This is the pressure tube of a single-acting lift cylinder in a forklift mast, of which 120 are needed a year. Inside it a piston with a guide band for a 60 mm bore, 60 mm long, travels 2,100 mm; oil at up to 19 MPa fills the space on both sides of it. From the tube's lower end a base plug reaches 10 mm in, and from the upper end a gland reaches 30 mm in. Base and collar are welded to the ends and made to suit the tube's outside.

Length follows from what lies inside: 10 + 60 + 2,100 + 30 = 2,200 mm. The bore must be smooth over that whole length for the guide band, and honing so long a tube ourselves makes no sense. Honed cylinder tube in weldable S355 is a stock article, so the piece is only sawn to length.

The wall is 6 mm, giving 72 mm outside. At 19 MPa the hoop stress at the bore is 19 x (36² + 30²) / (36² - 30²) = 105 MPa, less than a third of the yield strength. That leaves room for the welds and for pressure peaks when a load is stopped.

There are no ports, threads or grooves in the tube. Ports and threads sit in the base and the collar, grooves in the gland and the piston, so nothing cuts into the stressed wall or the honed surface.

CAD program (OpenSCAD, mm):

```openscad
// Side barrel.

$fn = 96;

stroke = 2100;
bore = 60;
tube = 72;
base_plug = 10;
piston_h = 60;
gland_in = 60;
collar_t = 30;
side_barrel = base_plug + piston_h + stroke + gland_in - collar_t;
eps = 0.01;

difference() {
    cylinder(d = tube, h = side_barrel);
    translate([0, 0, -eps])
        cylinder(d = bore, h = side_barrel + 2 * eps);
}
```
